Three bought units in a small desk robot must not rattle or be clamped hard: a display, with a 1.4 mm gap behind it at each of two rails 3 mm wide, in seats 9.5 mm long; a battery pouch 6 mm thick and 27 mm long, with a 1.4 mm gap behind its edge at two places; and a round sounder, 9 mm across and 5.5 mm long, with 1.5 mm above it in a cradle 9.5 mm wide. One common pad should fill all five places, stay on the printed side when a unit is taken out, and allow for the scatter of printed parts. With 150 robots a year, that makes 750 pads.

One size for all five places means one sheet and no mix-ups at the bench, so the tightest seat sets the outline. The rail allows 3 mm of width and its seat 9.5 mm of length, which gives a pad of 9 x 3 mm. It also fits the sounder's cradle and the pouch's edge.

The pad is 2 mm thick when free. In the 1.4 mm gaps it is squeezed by 0.6 mm, or 30 percent, and above the sounder by 0.5 mm. It therefore still touches if the prints come out a few tenths apart, and stays soft enough not to clamp glass or pouch.

The material is springy EVA foam with adhesive on one face only, which goes on the print, so display and cell lift away clean. The sounder does not come out again once the body is glued to the head. The foam is cut on the laser with its liner on, without a die to pay for. The corners are R0.5.

The part in CadQuery (millimetres):

```python
"""Foam pad."""

import cadquery as cq

FOAM_L = 9
FOAM_W = 3
FOAM_T = 2
FOAM_R = 0.5

result = (
    cq.Workplane("XY")
    .box(FOAM_L, FOAM_W, FOAM_T, centered=(True, True, False))
    .edges("|Z")
    .fillet(FOAM_R)
)
```
